This piece closes the frame of a robot's column and carries its turning neck. Datum: the column's axis; −y is the front.

- Two uprights below, inner faces at x ±45, with M5 threads at (±60, ±15).
- Neck bearing housing on top, centred at (0, 16): spigot 58 mm, flange 80 mm, M5 threads at (±30.9, 32.5) and (0, −19).
- Servo, body 40.4 × 20 mm, dropped in from above: output at (0, −38.1), body from x −30.3 to 10.1, M3 screws at x −34.85 and 14.65, y −38.1 ± 5.
- Stop switch, 16 mm thread, at (0, 78); its bracket has M4 screws at (±18, 78).
- Cap screws, 4.2 mm, on a 93 mm radius at 45°.
- A servo cable passes near (45, −50).
- Column inside radius: 104.8 mm.
- Load at the neck: 125 N down and 11 N m.

1,200 a year.

Everything here is a position in one plane, so a flat laser-cut disc is enough. I choose 3 mm S235, zinc plated. Steel holds the M3 and M4 threads in that thickness, so servo and switch bracket need no nuts.

The 11 N m hardly bends the plate. The housing's flange reaches x ±40 and the uprights begin at ±45, so 5 mm of sheet is free between them at y 16. The flange is round, so at the uprights' front screws, y −15, 20 mm is free. If the neck is tipped forward, the front and rear screws, 30 mm apart, share the moment: 11,000 / 30 / 2 = 183 N at each front corner. Over 20 mm, a strip 20 mm wide then sees about 122 N/mm², half of S235's yield strength, and gives 0.05 mm.

The disc has a 100 mm radius and clears the column's wall by nearly 5 mm. The neck's opening is 58.3 mm, so the spigot centres the housing. The servo window has 0.25 mm all round. About 6 mm of steel remains between it and the nearest housing screw hole. The cable's hole is 18 mm, for a standard grommet that covers the cut edge.

The part in build123d (millimetres):

```python
"""Top plate."""

import math
from build123d import *

X = Vector(1, 0, 0)
Z = Vector(0, 0, 1)
SIDES = (1, -1)
CLEAR = {3: 3.4, 4: 4.5, 5: 5.5, 6: 6.6}  # clearance holes
CAP_HEAD = {3: 5.5, 4: 7, 5: 8.5, 6: 10}
CAP_SCREW_R = 93
KEY_SCREW_X = 18
YAW_Y = 16
YAW_RANGE = 45
YAW_OVERRUN = 3
MODULE = 1
PINION_TEETH = 24
YAW_TEETH = 84
HOUSING_PCD = 70
HOUSING_SPIGOT = 58
SERVO_L = 40.4
SERVO_W = 20
SERVO_AXIS = 10.1
SERVO_HOLES = [(x, y) for x in (-34.85, 14.65) for y in (-5, 5)]
STOP_SWITCH_Y = 78
SPINE_X = 55
SPINE_D = 40
SPINE_END_X = 5
TOP_Z, TOP_T, TOP_R = 967, 3, 100
TOP, SERVO_WAY, SERVO_WAY_D = TOP_Z + TOP_T, (45, -50), 18
SPINE_FACE = SPINE_D / 2


def turned(radius, angle):
    return radius * math.cos(math.radians(angle)), radius * math.sin(math.radians(angle))


def grid(width, depth, y=0):
    return [(s * width / 2, y + t * depth / 2) for s in SIDES for t in SIDES]


def ring_of(diameter, count, start=45, y=0):
    return [(a, b + y) for a, b in (turned(diameter / 2, start + 360 / count * k) for k in range(count))]


CAP_SCREWS = ring_of(2 * CAP_SCREW_R, 4)
KEY_SCREWS = [(s * KEY_SCREW_X, STOP_SWITCH_Y) for s in SIDES]


def servo_window():
    with BuildSketch() as window:
        with Locations((SERVO_AXIS - SERVO_L / 2, 0)):
            Rectangle(SERVO_L + 0.5, SERVO_W + 0.5)
        with Locations(*SERVO_HOLES):
            Circle(1.5)
    return window.sketch


YAW_SERVO = Plane((0, YAW_Y - MODULE * (PINION_TEETH + YAW_TEETH) / 2 - 0.1, TOP), x_dir=X, z_dir=-Z)
YAW_STOP_ANGLE = YAW_RANGE + YAW_OVERRUN + 2 * math.degrees(math.asin(CAP_HEAD[5] / HOUSING_PCD))
HOUSING_SCREWS = [turned(HOUSING_PCD / 2, 90 + a) for a in (YAW_STOP_ANGLE, -YAW_STOP_ANGLE, 180)]
STOP_SWITCH_HOLE = 16.2
SPINE_END_Y = SPINE_FACE - SPINE_END_X
SPINE_ENDS = grid(2 * (SPINE_X + SPINE_END_X), 2 * SPINE_END_Y)


def holes_at(*rows):
    """A sketch of round holes, from (diameter, places) rows."""
    with BuildSketch() as holes:
        for diameter, places in rows:
            with Locations(*places):
                Circle(diameter / 2)
    return holes.sketch


HOUSING_FEET = [(x, y + YAW_Y) for x, y in HOUSING_SCREWS]

with BuildPart() as plate:
    with BuildSketch():
        Circle(TOP_R)
        add(holes_at((HOUSING_SPIGOT + 0.3, [(0, YAW_Y)]), (CLEAR[5], HOUSING_FEET), (CLEAR[5], SPINE_ENDS), (CLEAR[4], CAP_SCREWS), (4, KEY_SCREWS), (STOP_SWITCH_HOLE, [(0, STOP_SWITCH_Y)]), (SERVO_WAY_D, [SERVO_WAY])), mode=Mode.SUBTRACT)
    extrude(amount=TOP_T)
    extrude(YAW_SERVO.offset(TOP_Z) * servo_window(), TOP_T, mode=Mode.SUBTRACT)

result = plate.part
```
